The operator's screen on our field robot sits on a steel post. Two gussets rise from the post, and the plate between them and the screen is yours. Datum: the middle of the screen's mounting pattern.

- Screen: 250 × 168 mm, 1.2 kg, VESA 75, so four M4 threads on a 75 mm square, 8 mm deep. The screws are M4 × 10, put in from behind.
- Its cable plug stands out at the back from 81 mm to one side.
- Gussets: steel, 4 mm thick, upright, with inner faces 30 mm apart. They meet the plate's back up to 38 mm above the datum and are welded on.
- Load: a person pushing with 100 N on the screen's side edge, which outweighs any bump.

Outdoors all year. 100 pieces.

The hand on the edge decides the thickness. It pushes 125 mm from the middle, and the gusset's outer face is at 19 mm, so the plate bends with 100 N × 0.106 m = 10.6 N m. A plate 95 mm high and 4 mm thick takes this with about 42 MPa. It also matches the gussets for welding.

I laser-cut it from S235 as a 95 mm square. That leaves 10 mm from each hole's centre to the edge and stays well short of the cable plug. The 8 mm corner radii leave nothing sharp behind the screen.

Four 4.5 mm holes sit on the VESA square. They lie 18.5 mm outside the gussets, so a straight key reaches the screws. Through 4 mm of plate, the M4 × 10 screws enter the screen by 6 mm and don't bottom in its 8 mm threads. The plate is painted together with the welded post.

The part in CadQuery (millimetres):

```python
"""Screen bracket."""

import cadquery as cq

VESA = 75
BRACKET_T = 4
BRACKET_W = 95
CLEAR = {3: 3.4, 4: 4.5, 5: 5.5, 6: 6.6, 8: 9}

result = (
    cq.Workplane("XY")
    .rect(BRACKET_W, BRACKET_W)
    .extrude(BRACKET_T)
    .edges("|Z")
    .fillet(8)
    .cut(
        cq.Workplane("XY")
        .rarray(VESA, VESA, 2, 2)
        .circle(CLEAR[4] / 2)
        .extrude(BRACKET_T)
    )  # VESA 75
)
```
